Please design the far end support for a braking resistor's heating element, 20,000 a year. The element is a flat ceramic core, 46 x 5 mm, in a case with a cavity of 53.6 x 9.5 mm.

Distances run from the core's end face towards the case's shut end. The core has a central round-ended bore, 7.2 x 2.4 mm. A live strip, 5.5 to 9.5 mm off centre, stands 1 mm proud. The element, under 0.1 kg, stands upright on the end cap, at 15.5 mm, in wet silicone.

The part must centre the core and keep sand from silicone. Silicone, not sand, must lie behind the case's fixing holes, from 7.6 to 12.4 mm. Mica, 0.5 mm thick, is wound round the part and must slide into the cavity. It takes no corner radius below 1.5 mm.

The wire reaches 400 °C; insulation is tested at 2.5 kV.

This part touches a hot core beside live metal, so it is steatite, pressed along its length and fired.

A peg of 7 x 2.2 mm, 4 mm long, centres the core. Its 0.2 mm of play allows for scatter in firing.

Behind it a boss of 9 x 5 mm bears on the core's end. It passes the live strip with 1 mm to spare, and its 4 mm length keeps the plate off the hot core.

The plate is 51.8 x 8.2 x 3 mm and has no holes, so it holds back the sand. It is also the mandrel for the mica, hence its 1.5 mm corners. With the wrap on, 0.8 mm of play remains in width and 0.3 mm in height. Its outer face lies at 7 mm, so silicone begins 0.6 mm before the fixing holes.

A foot 8.5 mm long reaches the end cap and sets the depth of element and silicone.

The model, in CadQuery:

```python
"""Far plug; x runs from the end face of the core (the former) into the core, so the brief's distances are negative here."""

import cadquery as cq

LENGTH = 110
CAVITY_W = 53.6
CAVITY_H = 9.5
SEAL_L = 14
PLUG_T, PLUG_GAP, FORMER_L = 3, 4, 73  # the gaps keep the hot former off the plugs and spread the sand
FORMER_X = SEAL_L + PLUG_T + PLUG_GAP
FAR_SEAL_X = FORMER_X + FORMER_L + PLUG_GAP + PLUG_T
LINER_PLIES, LINER_PLY, LINER_PLAY_W, LINER_PLAY_H = 5, 0.1, 0.8, 0.3  # play to slide in; the sand then presses it to the walls
LINER_T = LINER_PLIES * LINER_PLY
PLUG_W, PLUG_H, PLUG_R = CAVITY_W - LINER_PLAY_W - 2 * LINER_T, CAVITY_H - LINER_PLAY_H - 2 * LINER_T, 1.5
BOSS_W = 9
PEG_W = 7
PEG_T = 2.2
PEG_L = 4
CAP_T = 0.5
FORMER_T = 5


def plug_body():
    """A plate whose boss bears on the former's end at x = 0, and whose peg centres it."""
    plate = (
        cq.Workplane("YZ")
        .workplane(offset=-PLUG_GAP)
        .rect(PLUG_W, PLUG_H)
        .extrude(-PLUG_T)
        .edges("|X")
        .fillet(PLUG_R)
    )
    boss = cq.Workplane("YZ").slot2D(BOSS_W, FORMER_T).extrude(-PLUG_GAP)
    peg = cq.Workplane("YZ").slot2D(PEG_W, PEG_T).extrude(PEG_L).faces(">X").chamfer(0.4)
    return plate.union(boss).union(peg)


far_boss = (
    cq.Workplane("YZ")
    .workplane(offset=-PLUG_GAP - PLUG_T)
    .slot2D(BOSS_W, FORMER_T)
    .extrude(FAR_SEAL_X + CAP_T - LENGTH)
)

result = plug_body().union(far_boss)
```
